Please design the carrier for the electrical gear in a control box. The fitter fills it on the bench, then lowers it into the open base and screws it down from above.

Positions are x (right) and y (back) in mm from its centre.

It rests on four M4 threaded posts at ±118, ±44, with 8.5 of free height between it and the floor. The base leaves an opening 281 wide, from 109 in front of the centre to 70 behind it.

On top it carries a standard 35 mm rail, 110 long, centred on -43, 0, with screw slots at ±12.5 and ±37.5 from the rail's middle. Beside it is a circuit board, 100 x 84, centred on 64, 0, with M4 holes at ±44, ±36 from its own centre. The board has soldered joints underneath and must stand clear. All gear together weighs under 0.5 kg.

It is out of sight, in damp air. Yearly need: 1,000.

Since nobody sees it, the plate can do without paint: it is laser cut from galvanised DX51D sheet, and the zinc is protection enough inside the box. It stays flat, with no bends.

Rail and board side by side span from x -98 to 114, and the posts lie at ±118. A plate of 250 x 110 mm covers both and leaves 15 mm or more to the base on each side, so it drops in easily. At 1.5 mm thickness, 5 N in the middle of the 236 mm between posts bends it by about 0.2 mm.

The fitter can't hold nuts under a plate that is screwed down, so the threads belong to the plate. Two 5.4 mm holes at x -80.5 and -5.5 take M4 clinch nuts for the rail's outer slots. Four 7.14 mm holes take clinched standoffs, which lift the board's soldered side off the metal. The corner holes are plain, 4.5 mm for M4, and reached from above.

CAD program (CadQuery, mm):

```python
"""Mounting plate."""

import cadquery as cq

SHEET = 1.5
CLEAR = 4.5
CLINCH_HOLE = {4: 5.4, 5: 6.4}
STANDOFF_HOLE = 7.14
PLATE_W = 250
PLATE_D = 110
PLATE_SCREWS = [(x, y) for x in (-118, 118) for y in (-44, 44)]
BOARD_X = 64
BOARD_SCREWS = [(x, y) for x in (-44, 44) for y in (-36, 36)]
RAIL_PITCH = 25
LONG_RAIL_X = -43
LONG_RAIL_SCREWS = [LONG_RAIL_X + side * 1.5 * RAIL_PITCH for side in (-1, 1)]

result = (
    cq.Workplane("XY")
    .rect(PLATE_W, PLATE_D)
    .extrude(-SHEET)
    .edges("|Z")
    .fillet(3)
    .faces(">Z")
    .workplane()
    .pushPoints(PLATE_SCREWS)
    .hole(CLEAR)
    .pushPoints([(x, 0) for x in LONG_RAIL_SCREWS])
    .hole(CLINCH_HOLE[4])
    .pushPoints([(BOARD_X + x, y) for x, y in BOARD_SCREWS])
    .hole(STANDOFF_HOLE)
)
```
